Water for a robot's cannon arrives level from the rear and must turn straight up in very little height. Datum: centre of the upper outlet.

- Outlet: faces up, and is welded into a stainless flange of 200 mm diameter, whose underside lies 6 mm below the datum. The flange's bore narrows from 97 mm there to 85 mm at the datum, and is 82 mm above it. The next part's pilot ends 1 mm above the outlet.
- Inlet: faces the rear, its centre 52 mm below and 62 mm behind the datum. A stainless pipe, 76 mm outside and 72 mm inside, is welded on.
- A plate lies 94.5 mm below the datum. Upright webs stand 67 mm to each side.
- Flow 80 L/s, pressure up to 16 bar, with no step that disturbs the stream.
- Fresh or foam water, left wet at times.
- 120 pieces a year.

The height decides this part. Between outlet and plate there are 94.5 mm, and an 84 mm outside diameter takes 42 of them, so the centreline radius can be 52 mm at most. A short-radius weld elbow for 76 mm pipe has about 64 mm; with half the pipe below that, it needs 102 mm and does not fit. I therefore have the elbow sand-cast in 304, which welds to both neighbours. At 120 a year a pattern and a core box are reasonable.

The bore is 72 mm throughout, the same as the pipe's, so the water meets no step at 19.6 m/s. The 6 mm wall suits sand casting in stainless steel. Pressure needs far less. A straight pipe would bear 1.6 × 36 / 6 = 9.6 MPa. The inside of the bend, where the bore's radius is 16 mm and the middle of the wall's 13 mm, bears 1.6 × (52² − 16²) / (2 × 13 × 6) = 25 MPa, and cast 304 yields at about 200 MPa.

The bend ends at the outlet face. At the inlet a straight tail of 10 mm follows it, so that the pipe's weld lies on a plain cylinder. The underside clears the plate by 0.5 mm, so the casting must be checked there before welding. A sand casting of this size can be out by 1 mm or more, and the outlet too has only 0.5 mm round it in the flange. High spots at both places are ground off, which the 6 mm wall can spare. Both ends are cast 3 mm long and faced, and the bore is dressed flush with the pipe.

The flange overhangs the inlet and leaves 52 − 42 − 6 = 4 mm above the tail, too little for a torch. The plate leaves only 94.5 − 52 − 38 = 4.5 mm under the pipe. So the pipe must be welded on before the elbow goes over the plate and under the flange. The back of the outlet's joint can't be welded from below either, and water let in anywhere above would creep there through the gap round the outlet. So the joint must be sealed from above, all round inside the flange's bore, with a run dressed to less than 1 mm high.

CAD program (build123d, mm):

```python
"""Riser. The centre of its upper outlet, the brief's datum, lies at (0, -91, 450); z points up and y to the rear."""

from build123d import *

PAN_Y = -91
WATER_D = 72
ELBOW_R = 52
PILOT = 5
BASE_Z = 456
RISER_D = 84
RISER_TAIL = 10
RISER_TOP = BASE_Z - PILOT - 1
FEED_START = (PAN_Y + ELBOW_R + RISER_TAIL, RISER_TOP - ELBOW_R)


def at(origin, z=(0, 0, 1), x=None):
    return Location(Plane(origin, x_dir=x, z_dir=z))


def disc(diameter, bore=0, plane=Plane.XY):
    with BuildSketch(plane) as sketch:
        Circle(diameter / 2)
        if bore:
            Circle(bore / 2, mode=Mode.SUBTRACT)
    return sketch.sketch


RISER_INLET, RISER_OUTLET = at((0, *FEED_START), (0, 1, 0), (1, 0, 0)), Pos(0, PAN_Y, RISER_TOP)


def riser_bend(diameter):
    with BuildPart() as p:
        revolve(disc(diameter, plane=Plane(RISER_OUTLET)), Axis((0, PAN_Y + ELBOW_R, RISER_TOP), (1, 0, 0)), 90)
        extrude(disc(diameter, plane=Plane(RISER_INLET)), -RISER_TAIL)
    return p.part


with BuildPart() as p:
    add(riser_bend(RISER_D))
    add(riser_bend(WATER_D), mode=Mode.SUBTRACT)

result = p.part
```
